This piece closes a pool robot's dry box against 3 m of water and carries its pump; 100,000 a year are wanted. From the box's sealing face, at the robot's middle, the opening is 184 x 123 mm, from 96 ahead to 27 behind, round it lies a 3.5 mm O-ring, and sixteen 3.5 mm screws stand in two rows of five, 108.8 ahead and 39.4 behind at 42 mm pitch, and three each side at 104.8, 84 and 35 ahead and 14 behind. The 36 mm pump motor hangs from a plate 24.3 up and 15 ahead, on three screws at 29.5 mm radius with a 36 x 2 O-ring, the pump's duct stands on three more at 37 mm between them, wires inside arch 10 mm above the face 53 mm to the left and 58 to the right, 25 to 49 ahead, and three M12 cable sockets and an M12 valve sit 12 behind, at 58 and 80 mm each side.

Water presses on this cover with about 25,000 x 0.03 = 750 N, so stiffness decides it. PP-GF30 at 4 mm is strong enough, but a plain plate resting on the opening's edges would sag 0.08 x 0.03 x 123⁴ / (5,000 x 4³) = 1.7 mm. Three ribs under the roof, two fore and aft and one across, are only 5 mm deep and take about a fifth off that. The dome's upright walls do more, since they keep the roof's edges from tilting: with edges held fast the factor 0.08 falls to 0.024, and the sag to about 0.5 mm, less than the 1.3 mm between roof and wires.

The roof is a dome 15.3 mm high, which leaves 11.3 mm inside for the wires. Under the ribs it is 6.3 mm, so the long ones run 46 mm to each side, clear of the wires' high arches. Its flange is flat underneath, since the groove is in the box, and the screws stand outside the O-ring.

The pump's port is a round boss, 9 mm above the dome, with a 36.5 mm bore that centres the motor and a recess for its O-ring. Six screw bosses round it serve the motor plate and the duct in turn. The four holes for sockets and valve start at 12.3 mm, so that with draft they still clear M12 on the inside. All holes lie along the mould's draw, so no slides are needed.

The model, in build123d:

```python
"""Sealed cover. x runs to the robot's left, y to its rear, z up from the pool's floor: the box's sealing face is at COVER_Z, 140.7."""

from math import cos, radians, sin, tan
from build123d import *

SIDES = (1, -1)  # left, right
LEAN = tan(radians(1))  # usual draft
SLIM = tan(radians(0.6))  # draft of the port's ring and bore
PILOT_D, CLEAR_D, BOSS_D, PILOT_DEPTH = 2.8, 3.9, 7.6, 11
PUMP_Y = -15
BOX_WALL = 4
FLANGE_Z = 138
TRAY = (96, -100, 30.6)
GROOVE_H = 2.7
FLANGE_W = 14
SCREW_LINE = 8.8
COVER_Z = FLANGE_Z + GROOVE_H
DOME_Z = 156
PUMP_Z = 165
BOX_SCREWS = [(x, y) for x in range(-84, 85, 42) for y in (TRAY[1] - SCREW_LINE, TRAY[2] + SCREW_LINE)] + [(s * (TRAY[0] + SCREW_LINE), y) for s in SIDES for y in (-84, -35, 14)]
LEADS, VALVE_AT = {"charger": (58, 12), "lamp": (80, 12), "button": (-80, 12)}, (-58, 12)  # cable sockets and valve
COVER_HOLES, COVER_HOLE_D = [*LEADS.values(), VALVE_AT], 12.3  # drafted, they clear M12 at their narrow end too
MOTOR_D = 36
PORT_BOSS_D = 44.6
EAR_R = 29.5
RING_GROOVE = (19.8, 22.6, 1.5)
DUCT_FOOT_R = 37
Y = Vector(0, 1, 0)
Z = Vector(0, 0, 1)


def post(at, way, d, length, lean=0.0):
    """A round boss or pin, d across at its start, that grows by lean a side for each mm."""
    plane = Plane(at, z_dir=way)
    return Solid.make_cone(d / 2, d / 2 + lean * length, length, plane) if lean else Solid.make_cylinder(d / 2, length, plane)


def facing(at, way, x_dir=None):
    """The place of a copy whose z axis points this way."""
    return Location(Plane(at, x_dir=x_dir, z_dir=way))


def polar(r, angle):
    return r * cos(radians(angle)), r * sin(radians(angle))


def rounded(half, y0, y1, z, r, grow=0.0):
    """A rectangle with round corners, centred in x, at height z."""
    wire = Wire.make_polygon([(x * (half + grow), y, z) for x, y in ((1, y0 - grow), (1, y1 + grow), (-1, y1 + grow), (-1, y0 - grow))])
    face = Face(wire)
    return face.fillet_2d(max(r + grow, 0.5), face.vertices()).outer_wire()


def ruled(*wires):
    return Solid.make_loft(wires, ruled=True)


def tapered(half, y0, y1, z0, z1, r, lean, grow=0.0):
    """A drafted block with round corners: these sizes at z0, growing by lean toward z1."""
    return ruled(rounded(half, y0, y1, z0, r, grow), rounded(half, y0, y1, z1, r, grow + lean * abs(z1 - z0)))


EARS = [polar(EAR_R, a) for a in (0, 120, 240)]
DUCT_FEET = [polar(DUCT_FOOT_R, a) for a in (60, 180, 300)]
PUMP_PORT = facing((0, PUMP_Y, PUMP_Z), Z, Y)


def port_boss(depth):
    """The ring and three bosses that a motor plate is screwed to; z = 0 is their face."""
    return [post((0, 0, 0), -Z, PORT_BOSS_D, depth, SLIM), *(post((*at, 0), -Z, BOSS_D + 0.6, depth, LEAN) for at in EARS)]


def port_holes():
    """The bore that centres the motor, a recess for the O-ring round it, and three screw holes."""
    recess = post((0, 0, 0), -Z, MOTOR_D + 2 * (RING_GROOVE[1] - RING_GROOVE[0]), RING_GROOVE[2])
    return [post((0, 0, 0), -Z, MOTOR_D + 0.5, 16, -SLIM), recess, *(post((*at, 0), -Z, PILOT_D, PILOT_DEPTH - 0.6) for at in EARS)]


def dome_form(sunk):
    return tapered(*TRAY, COVER_Z - bool(sunk), DOME_Z - sunk, 12, -2 * LEAN, -sunk)


with BuildPart() as cover:
    add(tapered(*TRAY, COVER_Z, COVER_Z + BOX_WALL, 12, -LEAN, FLANGE_W))
    add(dome_form(0))
    fillet(cover.edges().group_by(Axis.Z)[-1], 4)
    rise = PUMP_Z - DOME_Z + 1
    add([PUMP_PORT * boss for boss in [*port_boss(rise), *(post((*at, 0), -Z, BOSS_D, rise, LEAN) for at in DUCT_FEET)]])
    add(dome_form(BOX_WALL), mode=Mode.SUBTRACT)
    ceiling = DOME_Z - BOX_WALL + 1  # ribs against the water's pressure
    add([Pos(x, 0) * tapered(1.3, TRAY[1] + 3, TRAY[2] - 3, ceiling, ceiling - 6, 0.6, -LEAN) for x in (-46, 46)])
    add(tapered(46, -66, -63.4, ceiling, ceiling - 6, 0.6, -LEAN))
    add([PUMP_PORT * hole for hole in [*port_holes(), *(post((*at, 0), -Z, PILOT_D, PILOT_DEPTH - 0.6) for at in DUCT_FEET)]], mode=Mode.SUBTRACT)
    add([post((*at, COVER_Z), Z, CLEAR_D, BOX_WALL) for at in BOX_SCREWS], mode=Mode.SUBTRACT)
    add([post((*at, DOME_Z), -Z, COVER_HOLE_D, BOX_WALL, -LEAN) for at in COVER_HOLES], mode=Mode.SUBTRACT)

result = cover.part
```
